Each blade of a model helicopter takes its pitch from two sources, the swashplate and a flybar, and a small rocking lever on the blade's pitch arm adds them up. It rocks on an M2 pivot screw in two flanged bearings, 2 x 5 x 2.5 mm, with flanges 6.2 mm across and 0.6 mm thick. A 0.3 mm shim parts their inner rings. From the pivot's centre, the swashplate link attaches 5.5 mm to one side and the flybar link 10.5 mm to the other, in one line and on the same face, both by M2 screws. The links load it with up to 12 N and 6 N, and it rocks once per turn at 2,600 rpm, so play matters. Two go in each machine: 1,600 a year.

Play at the pivot goes straight into blade pitch, so the bearings sit in one reamed 4.99 mm bore, pressed in from both faces. The lever is milled from 6061 flat bar, with that bore and both link threads made in the same set-up, so their spacing doesn't depend on re-clamping.

Thickness follows from the bearings. Two of them and the shim stack to 5.3 mm, which leaves 4.1 mm between the flanges. The lever is 4.0 mm thick. The inner rings therefore meet on the shim first, and tightening the pivot screw can't load the balls.

The outline is widest round the bore, where about 1.3 mm of wall remains, and tapers to some 3.7 mm at the ends. Bending hardly counts: 12 N at 5.5 mm is 66 N mm, a few MPa across the bore. The ends are sized to carry M2 threads through the full 4 mm.

The part in CadQuery (millimetres):

```python
"""Mixing lever."""

import cadquery as cq

TIGHT = 0.01
shim_t = 0.3
lever_in, lever_out = 5.5, 10.5  # the mixing lever's arms, to swashplate and flybar
race_d, race_width, race_lip = 5, 2.5, 0.6  # flanged ball bearing MF52ZZ 2x5x2.5
lever_top = 2 * race_width + shim_t - race_lip  # two bearings, with a shim between their inner rings
lever_t = lever_top - race_lip - 0.1  # a lever is thinner than the room between their flanges, so the pivot screw can't load the balls

# blank with the bearing bore, chamfered at both ends
lever = (
    cq.Workplane("XY")
    .polyline([
        (-lever_in - 2.3, -1.8),
        (0, -3.9),
        (lever_out + 2.3, -1.9),
        (lever_out + 2.3, 1.9),
        (0, 3.9),
        (-lever_in - 2.3, 1.8),
    ])
    .close()
    .extrude(lever_t)
    .faces(">Z").workplane(origin=(0, 0, 0))
    .hole(race_d - TIGHT)
    .edges("%CIRCLE").chamfer(0.2)
)

# rounded corners: the hub, then the arm ends
lever = lever.edges("|Z").edges("<Y or >Y").fillet(3.8)
lever = lever.edges("|Z").edges("<X or >X").fillet(1.8)

# M2 threads at the arm ends
lever = (
    lever.faces(">Z").workplane(origin=(0, 0, 0))
    .pushPoints([(-lever_in, 0), (lever_out, 0)])
    .hole(2)
)

result = lever
```
